Under each corner of a machine's sheet steel skirt, something has to join a rubber foot to the skirt; that makes 400 a year. Taking the skirt's outer corner as datum, its walls are 2 mm thick with an inside bend radius of 1 mm, and the foot is 32 mm across with its axis 30 mm from both outer faces. An M6 screw comes up through the foot, and once the machine is together nobody can reach in to hold a nut. If the machine rocks on two feet, one foot carries 180 N.

A flat blank welded into the corner does the job without a fold. It is DC01, the same kind of steel as a sheet skirt, so it welds readily and can be powder coated along with it. It starts 2 mm from the datum, against the inner faces, and its corner radius of 2 mm clears the bend.

The load acts 28 mm from the nearest wall. If one 44 mm edge took it all, 180 × 28 = 5,040 N·mm on a 4 mm plate gives 43 MPa, which mild sheet bears easily.

The plate ends at 46 mm, where the foot ends, and its free corner has a 16 mm radius about the foot's axis. The 8.7 mm hole takes an M6 clinch nut pressed in from above. The screw pulls the nut into the plate, and no spanner is needed inside.

The part in build123d (millimetres):

```python
"""Foot plate."""

from build123d import *

UP = (0, 0, 1)
RIGHT = (1, 0, 0)
BACK = (0, 1, 0)
FOOT_D = 32
FOOT_INSET = 30
SKIRT_T = 2
FOOT_PLATE = 46
FOOT_PLATE_T = 4
ON_BASE = (Align.CENTER, Align.CENTER, Align.MIN)


def facing(at, way, x=None):
    """A place at a point, with its z along a way."""
    return Plane(at, x_dir=x or (BACK if abs(way[0]) > 0.9 else RIGHT), z_dir=way).location


def holes(points, way, d, depth):
    with Locations(*[facing(at, way) for at in points]):
        Cylinder(d / 2, depth, align=ON_BASE, mode=Mode.SUBTRACT)


def outline(plane, corners):
    """A sketch through corners (u, v), or (u, v, radius) where they are rounded."""
    with BuildSketch() as sketch:
        Polygon(*[c[:2] for c in corners], align=None)
        for c in corners:
            if len(c) > 2:
                fillet(sketch.vertices().sort_by_distance((c[0], c[1], 0))[0], c[2])
    return plane * sketch.sketch


def prism(plane, corners, length, mode=Mode.ADD):
    extrude(outline(plane, corners), length, dir=plane.z_dir, mode=mode)


with BuildPart() as part:
    prism(Plane.XY, [(SKIRT_T, SKIRT_T, 2), (FOOT_PLATE, SKIRT_T), (FOOT_PLATE, FOOT_PLATE, FOOT_D / 2), (SKIRT_T, FOOT_PLATE)], FOOT_PLATE_T)
    holes([(FOOT_INSET, FOOT_INSET, 0)], UP, 8.7, FOOT_PLATE_T)  # M6 clinch nut

result = part.part
```
